This link joins the shoulder and elbow of a robot that handles 45 kg, with parallel axes 900 mm apart. Both reducers face it from the same side. The shoulder's output is 184 mm across with sixteen M12 on a 150 mm circle; the elbow's is 160 mm across, twelve M12 on a 126 mm circle, its face set 35 mm further toward the far side. Noses of 205 and 182 mm surround them. With the arm upright, each output has an 8 mm dowel, 50 mm below the shoulder axis and 42 mm above the elbow axis, and a grease port, 46 mm in front of the shoulder axis and 40 mm behind and 14 mm above the elbow axis. A 42 mm cable bundle enters at the shoulder on the far side and leaves at the elbow. The link carries two elbow buffers, M10 and M8, about 200 mm below the elbow axis. Leaning back, it must stop at 73 degrees on a turret buffer 205 mm from the shoulder axis and 131 degrees round from upright. Leaning forward, it must stop at 144 degrees on another, 237 mm from that axis and 172 degrees round. Both buffers are centred 44 mm to the far side of the shoulder's output face. It sees 7100 N m at the shoulder and 2900 N m of twist. Low weight matters; splashes occur. 300 a year.

Twist and low weight call for a closed tube, and 300 a year suits a hollow sand casting in A356. At its waist the arm is 182 mm wide and 109 mm deep with walls of about 7 mm. There 2900 N m gives roughly 13 MPa of shear. The smallest section, 186 by 97 mm and 620 mm up from the shoulder axis, has 15 MPa, and the peak that these 2900 N m alone cause anywhere in the link is 55 MPa.

Each end has a recess for the reducer's nose and a machined pilot. The M12 screws enter from a well on the far side, through floors 15 and 14 mm thick. A 6 mm wall round each well ties the reducer's seat to the far face, so the hub stays a closed ring; only a 70 mm window lets the cables into the hollow shaft. Sixteen M12 at 55 kN and 0.15 friction hold 9900 N m. Each needs a hardened washer 24 mm across: a bare head would press on the aluminium with 495 MPa and sink in.

A lug carries the elbow buffers back to back, with a rib inside. The tab for the turret buffer stands at 131 − 73 = 58 degrees from the arm's axis. A lug on the front, at 172 − 144 = 28 degrees, meets the forward buffer. Two 22 mm core holes in each hub also drain it.

The part in build123d (millimetres):

```python
"""Upper arm, upright. The origin is on the shoulder axis, 87 mm to the near side of the shoulder's output face; z points to the elbow axis, y to the far side and x to the rear."""

import math
from functools import cache
from typing import NamedTuple
from build123d import *

class Holes(NamedTuple):
    """Holes that enter a face. kind: "clear", "blind", "tap", "tap through", "tap mouth" (a passage for a plug), "ream" or "ream blind"; sink: diameter and depth of a counterbore."""

    face: Plane
    spots: list
    d: float
    depth: float
    kind: str = "clear"
    sink: tuple = (0, 0)


class Seat(NamedTuple):
    """A stepped bore that enters a face: (diameter, depth) of each step."""

    face: Plane
    steps: list


class Reducer(NamedTuple):
    """A reducer, measured from its output face. front, flange and rear are (diameter, from, to); screws are (circle, count, thread); dowel and port are spots on the output face."""

    output: float
    front: tuple
    flange: tuple
    rear: tuple
    case_screws: tuple
    output_screws: tuple
    dowel: tuple
    port: tuple = ()


def facing(origin, normal):
    """The plane of a face, its normal pointing out of the metal."""
    return Plane(origin, x_dir=(0, 1, 0) if abs(Vector(normal).X) > 0.5 else Vector(1, 0, 0) - Vector(normal) * Vector(normal).X, z_dir=normal)


def polar(radius, angle):
    return radius * math.cos(math.radians(angle)), radius * math.sin(math.radians(angle))


def ring_of(circle, count, start=None):
    """Evenly spaced spots on a bolt circle, straddling the axes unless start is given."""
    return [polar(circle / 2, (180 / count if start is None else start) + 360 * k / count) for k in range(count)]


def zero_mark(origin, normal):
    """One of two holes, on both sides of a joint, that take the pins of the mastering gauge when the axis stands at its zero"""
    return Holes(facing(origin, normal), [(0, 0)], 3, 2, "blind")


UP = (0, 0, 1)
DOWN = (0, 0, -1)
NEAR = (0, -1, 0)
FAR = (0, 1, 0)
REAR = (1, 0, 0)
PITCH = {3: 0.5, 4: 0.7, 5: 0.8, 6: 1, 8: 1.25, 10: 1.5, 12: 1.75, 16: 2}
CLEAR = {3: 3.4, 4: 4.5, 5: 5.5, 6: 6.6, 8: 9, 10: 11, 12: 13.5}
LEAD_IN = 0.5
PLUG_THREAD = 14
CLOCKING_DOWEL = (8, 20, 11)
CLOCKING_PLAY = 0.2
UPPER_ARM = 900
SHOULDER_REDUCER = Reducer(184, (205, 12, 45), (250, 45, 69), (205, 69, 105), (228, 16, 10), (150, 16, 12), (0, -50), (-46, 0))
ELBOW_REDUCER = Reducer(160, (182, 12, 36), (221, 36, 54), (182, 54, 82), (204, 16, 10), (126, 12, 12), (0, 42), (40, 14))
BACK_TAB = 58
BACK_STOP_R = 205
ARM_LUG = (-8, 21, 682, 726)
ARM_LUG_Y = (60, 108)
LUG_DRAFT = 0.02
DOWN_BUFFER = (40, 20, 10, 14)
ELBOW_BUFFER = (-14, 22, -22, 22)
SHOULDER_OUTPUT_Y = 87
GUIDE_SPOTS = [(-16, 0), (16, 0)]
ARM_CREASE, ARM_WALL, HUB_R, HUB_NEAR, HUB_FAR, HEAD_R, HEAD_NEAR, HEAD_FAR = 135, 7, 153, 60, 182, 138, 104, 203
ARM_ROWS = [
    (60, 0, 137, 62, 128, 178, 100),
    (140, 0, 115, 62, 99, 178, 86),
    (220, 0, 102, 62, 83, 178, 74),
    (300, 0, 96, 63, 77, 179, 68),
    (380, -1, 93, 67, 75, 181, 66),
    (460, -3, 91, 75, 74, 184, 64),
    (540, -6, 91, 85, 73, 188, 63),
    (620, -11, 93, 96, 73, 193, 64),
    (700, -15, 101, 104, 79, 197, 70),
    (780, -13, 114, 106, 95, 199, 80),
    (860, -2, 126, 106, 117, 199, 90),
]
HUB_MOUTH, HEAD_MOUTH, HUB_FLOOR, HEAD_FLOOR, ELBOW_OUTPUT_Y = 98, 82, 102, 136, 122
WELL_WALL, WELL_TAPER, ARM_WINDOW, WINDOW_RIM, ARM_DRAIN = 6, 3, 70, 8, 22  # the width of the cables' window toward the shaft, and its rim over the wall; the core prints, which also drain the arm
HUB_SEAT = Seat(facing((0, SHOULDER_OUTPUT_Y - 8, 0), NEAR), [(SHOULDER_REDUCER.output, 8)])
HEAD_SEAT = Seat(facing((0, ELBOW_OUTPUT_Y - 8, UPPER_ARM), NEAR), [(ELBOW_REDUCER.output, 8)])
HUB_HOLES = Holes(facing((0, HUB_FLOOR, 0), FAR), ring_of(*SHOULDER_REDUCER.output_screws[:2]), CLEAR[12], HUB_FLOOR - SHOULDER_OUTPUT_Y)
HEAD_HOLES = Holes(facing((0, HEAD_FLOOR, UPPER_ARM), FAR), ring_of(*ELBOW_REDUCER.output_screws[:2]), CLEAR[12], HEAD_FLOOR - ELBOW_OUTPUT_Y)
ARM_GUIDE_TAPS = [Holes(facing((0, HUB_FLOOR, 46), FAR), GUIDE_SPOTS, 6, 8, "tap"), Holes(facing((0, HEAD_FLOOR, UPPER_ARM - 6), FAR), GUIDE_SPOTS, 6, 8, "tap")]
ARM_FLOORS = [(HUB_HOLES, SHOULDER_REDUCER), (HEAD_HOLES, ELBOW_REDUCER)]
ARM_CLOCKING = [Holes(floor.face, [(r.dowel[0], -r.dowel[1])], CLOCKING_DOWEL[0] + CLOCKING_PLAY, floor.depth) for floor, r in ARM_FLOORS]
ARM_PLUGS = [Holes(floor.face, [(r.port[0], -r.port[1])], 10, floor.depth, "tap through") for floor, r in ARM_FLOORS]  # grease goes in here, and through the shoulder's and the elbow's reducer
ARM_BOND = Holes(HUB_HOLES.face, [(46, 0)], 5, 9, "tap")
ARM_MARKS = [zero_mark((HUB_R - 1.7, HUB_NEAR + 11, 0), REAR), zero_mark((HEAD_R - 1.3, HEAD_NEAR + 11, UPPER_ARM), REAR)]
ELBOW_BUFFER_TAP = Holes(facing((ARM_LUG[1] + 0.5 - ELBOW_BUFFER[0], 99, 702), NEAR), [(0, 0)], 8, 14, "tap through")
DOWN_BUFFER_TAP = Holes(facing((ARM_LUG[0], 78, 705), (-1, -LUG_DRAFT, 0)), [(0, 0)], DOWN_BUFFER[2], 17, "tap")
CLAMP_TAPS = Holes(facing((6, 92, 622), NEAR), [(-28, 0), (0, 0), (28, 0)], 6, 13, "tap through")
DRESS_TAPS = [Holes(facing((x, y, z), NEAR), [(0, 0)], 5, 10, "tap through") for x, y, z in ((28, 64, 342), (-38, 86, 560))]


def outline(points):
    """A face through (u, v) points; a third number rounds that corner."""
    spots, marks = [Vector(p[0], p[1]) for p in points], []
    for k, p in enumerate(points):
        here = spots[k]
        if len(p) < 3 or not p[2]:
            marks.append((here, None, here))
            continue
        back, on = (spots[k - 1] - here).normalized(), (spots[(k + 1) % len(spots)] - here).normalized()
        half = math.radians(back.get_angle(on)) / 2
        marks.append((here + back * (p[2] / math.tan(half)), here + (back + on).normalized() * (p[2] / math.sin(half) - p[2]), here + on * (p[2] / math.tan(half))))
    edges = []
    for (first, middle, last), following in zip(marks, marks[1:] + marks[:1]):
        if middle is not None:
            edges.append(Edge.make_three_point_arc(first, middle, last))
        if (following[0] - last).length > 1e-6:
            edges.append(Edge.make_line(last, following[0]))
    return Face(Wire(edges))


def oblong(u0, u1, v0, v1, corner=0):
    return outline([(u0, v0, corner), (u1, v0, corner), (u1, v1, corner), (u0, v1, corner)])


def disc(d, at=(0, 0)):
    return Pos(*at) * Face(Wire.make_circle(d / 2))


def pad(shape, low, high, at=Plane.XY, mode=Mode.ADD):
    """Extrudes a flat shape from low to high along the plane's normal."""
    return extrude([at.offset(low) * s for s in (shape if isinstance(shape, list) else [shape])], high - low, dir=at.z_dir, mode=mode)


def across(shape, y0, y1, mode=Mode.ADD):
    """Extrudes an (x, z) shape along y."""
    return pad(shape, -y1, -y0, Plane.XZ, mode)


def drafted(sections, at=Plane.XY, mode=Mode.ADD):
    """A ruled loft through (height, shape) sections."""
    return loft([at.offset(height) * shape for height, shape in sections], ruled=True, mode=mode)


def spin(points, at=Plane.XY, mode=Mode.ADD):
    """Revolves (radius, height) points about the plane's normal."""
    return revolve(Plane(at.origin, x_dir=at.x_dir, z_dir=-at.y_dir) * outline(points), Axis(at.origin, at.z_dir), mode=mode)


def places(holes, height=None):
    """Where the heads of the screws bear, or the spots at a height over the face."""
    return [holes.face.location * Pos(u, v, -holes.sink[1] if height is None else height) for u, v in holes.spots]


def pilot_hole(holes):
    """The drill's diameter, and how deep its full diameter goes under the face."""
    if "tap" in holes.kind:
        return round(holes.d - PITCH[holes.d] + 0.01, 1), holes.depth + (holes.sink[1] + 2 * PITCH[holes.d] if holes.kind == "tap" else 0.5)
    return round(holes.d - (0.3 if holes.d < 13 else 0.5), 1) if "ream" in holes.kind else holes.d, holes.depth + 0.5


def drill(*patterns):
    cutters = []
    for holes in patterns:
        r, (sink, sunk) = holes.d / 2, holes.sink
        points = [(0, 0.5), (sink / 2, 0.5), (sink / 2, -sunk), (r, -sunk)] if sink else [(0, 0.5), (r, 0.5)]
        if holes.kind in ("blind", "tap", "ream blind"):
            core, floor = pilot_hole(holes)
            points += [(r, -sunk - holes.depth), (core / 2, -sunk - holes.depth), (core / 2, -floor), (0, -floor - 0.3 * core)]
        elif holes.kind == "tap mouth":
            core, floor = pilot_hole(holes)
            points += [(r, -sunk - PLUG_THREAD), (core / 2, -sunk - PLUG_THREAD), (core / 2, -floor), (0, -floor - 0.3 * core)]
        else:
            points += [(r, -holes.depth - 0.5), (0, -holes.depth - 0.5)]
        cutter = spin(points, mode=Mode.PRIVATE)
        cutters += [place * cutter for place in places(holes, 0)]
    add(cutters, mode=Mode.SUBTRACT)


def led_in(seat):
    """The steps of a seat whose mouths have room for a lead-in."""
    return [k for k, (d, _) in enumerate(seat.steps) if k == 0 or seat.steps[k - 1][0] - d >= 12]


def bore(*seats):
    cutters = []
    for seat in seats:
        points, top = [(0, 0.5), (seat.steps[0][0] / 2 + LEAD_IN, 0.5)], 0
        for k, (d, depth) in enumerate(seat.steps):
            points += [(d / 2 + LEAD_IN, -top), (d / 2, -top - LEAD_IN)] if k in led_in(seat) else [(d / 2, -top)]
            points.append((d / 2, -depth))
            top = depth
        cutters.append(spin(points + [(0, -top)], seat.face, Mode.PRIVATE))
    add(cutters, mode=Mode.SUBTRACT)


ABOUT_Y = facing((0, 0, 0), FAR)
ABOUT_HEAD = facing((0, 0, UPPER_ARM), FAR)


def arm_shaft(wall):
    """The upper arm between its hubs: flat faces, bevelled toward a crease along the parting."""
    sections = []
    for z, middle, half, near, near_half, far, far_half in ARM_ROWS:
        corners = [(near_half - 0.8 * wall, near + wall, 11 - wall), (half - wall, ARM_CREASE - 4, 9 - wall), (half - wall, ARM_CREASE + 4, 9 - wall), (far_half - 0.8 * wall, far - wall, 16 - wall)]
        sections.append(Pos(middle, 0, z) * outline(corners + [(-x, y, r) for x, y, r in corners[::-1]]))
    return loft(sections)


def hub_profile(r, near, far, wall=0):
    return [(0, near + wall), (r - 2 - wall, near + wall, 4), (r - wall, ARM_CREASE), (r - 1 - wall, far - 30 - wall / 3, 14), (r - 24 - wall / 2, far - wall, 14 - wall), (0, far - wall)]


@cache
def arm_skin():
    with BuildPart() as skin:
        arm_shaft(0)
        spin(hub_profile(HUB_R, HUB_NEAR, HUB_FAR), ABOUT_Y)
        spin(hub_profile(HEAD_R, HEAD_NEAR, HEAD_FAR), ABOUT_HEAD)
        drafted([(-y, outline([(-80, 176 + k), (-117 + k, 186 + k, 12), (-107 + k, 252 - k, 12), (-80, 268 - k)])) for y, k in ((112, 4), (ARM_CREASE, 0), (156, 6))], Plane.XZ)  # the lug that meets the forward buffer
        tab = lambda r, back: tuple((Rot(0, 0, -BACK_TAB) * Pos(-back, r)).position)[:2]
        drafted([(-y, outline([tab(HUB_R - 30, k), (*tab(BACK_STOP_R + 27 - k, k), 4), (*tab(BACK_STOP_R + 27 - k, 20 - k), 8), (96, 186 - k)])) for y, k in ((114, 0.6), (ARM_CREASE, 0), (150, 0.5))], Plane.XZ)  # the tab that meets the back buffer
        front, back, low, high = ARM_LUG
        drafted([(-y, oblong(front + k, back - k, low + k, high - k, 4)) for y in ARM_LUG_Y for k in [LUG_DRAFT * (DOWN_BUFFER_TAP.face.origin.Y - y)]], Plane.XZ)
        drafted([(-y, oblong(front - 34 - k, front + 4, low - 6 - k, high + k, 12)) for y, k in ((99, 0), (ARM_LUG_Y[1], 4))], Plane.XZ)
        drafted([(h, oblong(-20 - k, 24 + k, -24 - k, 24 + k, 6)) for h, k in ((-9, 1), (0, 0))], ELBOW_BUFFER_TAP.face)
        for spot in places(CLAMP_TAPS):
            spin([(0, -8), (10, -8), (9, 0), (0, 0)], Plane(spot))
    return skin.part


def hub_recess(seat, near, clear):
    """The hollow in a hub's near face that takes the reducer's nose."""
    return [(0, near - 20), (clear + 1, near - 20), (clear, seat.face.origin.Y, 3), (0, seat.face.origin.Y)]


ARM_ENDS = [(ABOUT_Y, HUB_R, HUB_NEAR, HUB_FAR, HUB_SEAT, HUB_FLOOR, HUB_MOUTH, 107), (ABOUT_HEAD, HEAD_R, HEAD_NEAR, HEAD_FAR, HEAD_SEAT, HEAD_FLOOR, HEAD_MOUTH, 95)]


@cache
def arm_room():
    with BuildPart() as room:
        arm_shaft(ARM_WALL)
        for (at, r, near, far, seat, floor, mouth, clear), inward in zip(ARM_ENDS, (UP, DOWN)):
            inner_near, inner_far, well = near + ARM_WALL - 0.5, far - ARM_WALL + 0.5, mouth + WELL_WALL
            spin(hub_profile(r, near, far, ARM_WALL), at)
            spin([(0, near), (clear + 20, near), (clear + 20, inner_near), (clear + 7, inner_near, 6), (clear + 7, seat.face.origin.Y + 3, 6), (well - WELL_TAPER, floor + 4, 12), (well, inner_far, 6), (well + 10, inner_far), (well + 10, far), (0, far)], at, Mode.SUBTRACT)
            window, height = facing((0, (floor + far) / 2 - 2, at.origin.Z), inward), far - floor - 18
            across(oblong(-ARM_WINDOW / 2 - 12, ARM_WINDOW / 2 + 12, *sorted(at.origin.Z + inward[2] * z for z in (mouth - 20, well + WINDOW_RIM)), 6), near, far, Mode.SUBTRACT)
            spin([(0, floor), (mouth - WELL_TAPER, floor, 4), (mouth, far), (mouth, far + 25), (0, far + 25)], at)
            pad(oblong(-ARM_WINDOW / 2, ARM_WINDOW / 2, -height / 2, height / 2, height / 2), mouth - 20, clear + 24, window)
            across([disc(ARM_DRAIN, (x, at.origin.Z - inward[2] * z)) for x, z in (polar(r - ARM_WALL - 2 - ARM_DRAIN / 2, angle) for angle in (45, 135))], ARM_CREASE, far + 25)
        pad(outline([(-110, HUB_NEAR), (80, HUB_NEAR), (80, HEAD_NEAR), (20, ARM_CREASE - 4, 60), (-30, ARM_CREASE - 4, 60), (-110, HEAD_NEAR)]), ARM_LUG[3] - 16, ARM_LUG[3] - 8, mode=Mode.SUBTRACT)  # a rib under the lug
    return room.part


with BuildPart() as arm:
    add(arm_skin())
    add(arm_room(), mode=Mode.SUBTRACT)
    for at, _, near, _, seat, _, _, clear in ARM_ENDS:
        spin(hub_recess(seat, near, clear), at, Mode.SUBTRACT)
    bore(HUB_SEAT, HEAD_SEAT)
    drill(HUB_HOLES, HEAD_HOLES, ARM_BOND, ELBOW_BUFFER_TAP, DOWN_BUFFER_TAP, CLAMP_TAPS, *ARM_CLOCKING, *ARM_PLUGS, *ARM_MARKS, *ARM_GUIDE_TAPS, *DRESS_TAPS)

result = arm.part
```
